- Holds down one rear corner of a drone's nose hatch, from inside the body.
- Datum: the seam where the hatch ends and the fixed body shell begins. Both are 1.2 mm ASA and nearly flat here.
- The hatch's M4 screw enters from outside, 24 mm ahead of the seam.
- The piece is held by the fixed shell's inner face, behind the seam.
- A bulkhead stands from 4 mm ahead of the seam to 5 mm behind it. Its slot leaves 16 mm of height and 5.5 mm of depth under the shell.
- Air load on the screw: up to 20 N outward. The hatch comes off at every battery change.
- Two in each drone, 80 a year.

The screw is used at every battery change, so the thread should be in metal. A 4 mm aluminium plate gives M4 nearly six turns and still fits the 5.5 mm slot depth. It is laser-cut, then drilled and tapped in a jig.

The plate is 14 mm wide, 2 mm less than the slot's height, and 66 mm long with round ends. The thread sits 7 mm from one end, in the centre of the rounding. That puts 31 mm ahead of the seam and leaves 35 mm behind it for bonding to the shell.

At the seam, 20 N on a 24 mm lever gives 480 N mm. Over a section of 14 x 4 that is 13 MPa, so the plate hardly bends. Round ends leave no corner to start peeling the bond.

CAD program (CadQuery, mm):

```python
"""Hatch tongue. Bonded in the fixed body shell, it reaches forward under the hatch.

The origin is the thread's centre on the outer face, 24 mm ahead of the seam; x runs forward, z out of the body.
"""

import cadquery as cq

TONGUE = (66, 14, 4)

tongue = (
    cq.Workplane("XY")
    .center(TONGUE[1] / 2 - TONGUE[0] / 2, 0)
    .slot2D(*TONGUE[:2])
    .extrude(-TONGUE[2])
    .faces(">Z")
    .workplane(origin=(0, 0, 0))
    .hole(4)  # M4 thread, through
)

result = tongue
```
